The first gear of a robot's wheel drive sits on the motor shaft and turns in grease at up to 11,000 rpm. It must drive a 27-tooth wheel at 3:1 (module 0.5, 20° pressure angle, profile shift -0.4, centre distance 9.0 mm), and a stalled motor gives it about 20 N mm. From the motor's front plane, the shaft's knurled end measures 2.02 mm over the crests from 3.2 to 7.2 mm, the driven wheel lies between 4.2 and 7.2 mm, the motor's pilot ends at 2 mm and another gear crosses the axis at 8.1 mm; the yearly need is 6,000.

A 3:1 ratio against 27 teeth leaves nine teeth. With so few, a standard hob would cut away the roots, so the profile is shifted outward by 0.4 module, which matches the wheel's -0.4 at the same centre distance. The full tip diameter of 5.9 mm would leave the teeth only 0.07 mm wide at the top. At 5.8 mm they keep about 0.16 mm.

The load is 20 / 2.25 = 9 N on a tooth. Over the wheel's 3 mm width, with a form factor of 0.25, that is about 24 MPa, so brass is strong enough, and it turns and hobs easily from bar.

The pinion is 4 mm long, which uses the whole knurl and covers the wheel. Its 2 mm bore leaves 0.8 mm under the tooth roots. A 0.3 mm lead-in at the motor end starts the press fit.

The part in build123d (millimetres):

```python
"""Pinion. z = 0 is its motor end, 3.2 mm out from the motor's front plane; +z points away from the motor."""

from math import acos, cos, degrees, pi, radians, sin, tan
from build123d import *

LEAD_IN = 0.3
MODULE, PRESSURE_ANGLE, BACKLASH = 0.5, 20, 0.04
PINION_N = 9
PINION_SHIFT = 0.4
PINION_D = 5.8
PINION_L = 4
ROTOR_SHAFT_D = 2


def polar(r, angle, centre=(0, 0)):
    return centre[0] + r * cos(radians(angle)), centre[1] + r * sin(radians(angle))


def spur(teeth, shift, tip=None):
    """Involute outline with a tooth on +x; each flank is the arc through three points of its involute."""
    pitch, alpha = MODULE * teeth / 2, radians(PRESSURE_ANGLE)
    base, root, tip = pitch * cos(alpha), pitch - MODULE * (1.25 - shift), tip or pitch + MODULE * (1 + shift)
    thick = MODULE * (pi / 2 + 2 * shift * tan(alpha)) - BACKLASH

    def half(r):
        roll = acos(min(base / r, 1))
        return degrees(thick / (2 * pitch) + tan(alpha) - alpha - tan(roll) + roll)

    start = max(base, root)
    flank = (start, (start + tip) / 2, tip)
    with BuildLine() as tooth:
        for side in (-1, 1):
            ThreePointArc(*[polar(r, side * half(r)) for r in flank])
            if root < base:
                Line(polar(root, side * half(base)), polar(base, side * half(base)))
        RadiusArc(polar(tip, half(tip)), polar(tip, -half(tip)), tip)
        RadiusArc(polar(root, 360 / teeth - half(start)), polar(root, half(start)), root)
    return Face(Wire([edge.rotate(Axis.Z, 360 / teeth * k) for k in range(teeth) for edge in tooth.edges()]))


teeth = spur(PINION_N, PINION_SHIFT, PINION_D / 2)
with BuildPart() as pinion:
    extrude(teeth, PINION_L, dir=(0, 0, 1))
    with Locations(Rot(180, 0, 0)):
        CounterSinkHole(ROTOR_SHAFT_D / 2, ROTOR_SHAFT_D / 2 + LEAD_IN, counter_sink_angle=90)

result = pinion.part
```
